- Backs the leading edge of a drone's tail panel, where two thin skins meet edge to edge.
- Datum: the leading edge, measured aft along the chord plane.
- Skins: ASA, 0.8 mm thick and 379 mm long. The nose is a half ellipse, 53 mm from tip to greatest depth and 10 mm from chord plane to outer face.
- At each end a fitting enters 12 mm between the skins.
- The space behind the nose must stay open for wires and a tube from 25 mm aft.
- Load: handling knocks, and air pressure that tries to part the seam.
- Mass here costs balance, as it sits far behind the wing.
- 400 a year, two an aircraft.

The skins meet on edges only 0.8 mm wide, which glue alone won't hold. A core behind the seam gives each skin a broad face to bond to and stops the nose from denting.

Rigid foam does this for about 1 g: roughly 50 mm² x 353 mm at 60 kg/m³. A solid plastic strip would weigh nearly twenty times that, at the wrong end of the aircraft.

The section is the same all along, so lengths are sawn from a foam profile. It reaches from the inside of the nose to 8.8 mm aft and is 9.6 mm high at its flat back. That stays well clear of the tube and wires. Small flats, six on each side, follow the ellipse, and epoxy fills what they leave.

The length is 353 mm. Between the two end fittings there are 355 mm, so 1 mm stays free at each end.

The model, in FreeCAD:

```python
"""Panel nose core. +X is forward and the skins' leading edge lies at x = -747; z = 0 is the chord plane, and y = 0 the middle of the length."""

import FreeCAD as App
import Part
from FreeCAD import Vector
from math import hypot, radians, tan

GLUE = 0.12  # bond line between a skin and what stiffens it
TE_HALF, FLAT_BACK = 1.3, 66
RIB_NOSE = 9
BOOM_Y = 390
TAIL_LE, TAIL_TE, TAIL_HALF_T, TAIL_SKIN, TAIL_SHAPE = -747, -925, 10, 0.8, (0.3, 5.25)
TAIL_FLAT, TAIL_RISE, CORNER, SOCKET_STUB = 96, 306, 18, 27
PANEL_LENGTH = hypot(TAIL_RISE, BOOM_Y - TAIL_FLAT)
PANEL_SKIN = round(PANEL_LENGTH - CORNER - SOCKET_STUB - 0.3, 1)
TAIL_SPIGOT = 12


def blend(t, a, b, slope_a, slope_b):
    return (1 - t) ** 2 * ((1 + 2 * t) * a + t * slope_a) + t * t * ((3 - 2 * t) * b + (t - 1) * slope_b)


def foil(x, sizes, wall=0.0):
    """Height over the chord of one side of an aerofoil, wall inside the skin: elliptic nose, fair middle, flat back."""
    le, te, high, crest, slope, edge = sizes
    top, flat = le - crest * (le - te), te + min(FLAT_BACK, 0.39 * (le - te))
    rise = min(tan(radians(slope)), (high - edge) / (flat - te + (top - flat) / 3))
    if x >= top:
        return (high - wall) * max(1 - ((x - top) / (le - wall - top)) ** 2, 0) ** 0.5
    if x <= flat:
        return edge + rise * (x - te) - wall
    return blend((x - flat) / (top - flat), edge + rise * (flat - te), high, rise * (top - flat), 0) - wall


TAIL_FOIL = (TAIL_LE, TAIL_TE, TAIL_HALF_T, *TAIL_SHAPE, TE_HALF)
NOSE_CORE = RIB_NOSE - 0.2


def nose_point(sizes, wall, share):
    """On one side of an aerofoil's nose, wall inside the skin, as (x, height); share runs from the leading edge to the back of the core."""
    x = sizes[0] - wall - (NOSE_CORE - wall) * share ** 2
    return x, foil(x, sizes, wall)


PANEL_CORE = round(PANEL_SKIN) - 2 * TAIL_SPIGOT - 2


def tail_nose():
    """The section of the cores that back the tail's leading edge, as (x, z)."""
    side = [nose_point(TAIL_FOIL, TAIL_SKIN + GLUE, k / 6) for k in range(7)]
    return [(x, -z) for x, z in side[:0:-1]] + side


length = PANEL_CORE

points = [Vector(x, -length / 2, z) for x, z in tail_nose()]
section = Part.Face(Part.makePolygon(points + points[:1]))
core = section.extrude(Vector(0, length, 0))

result = core
Part.show(result)
```
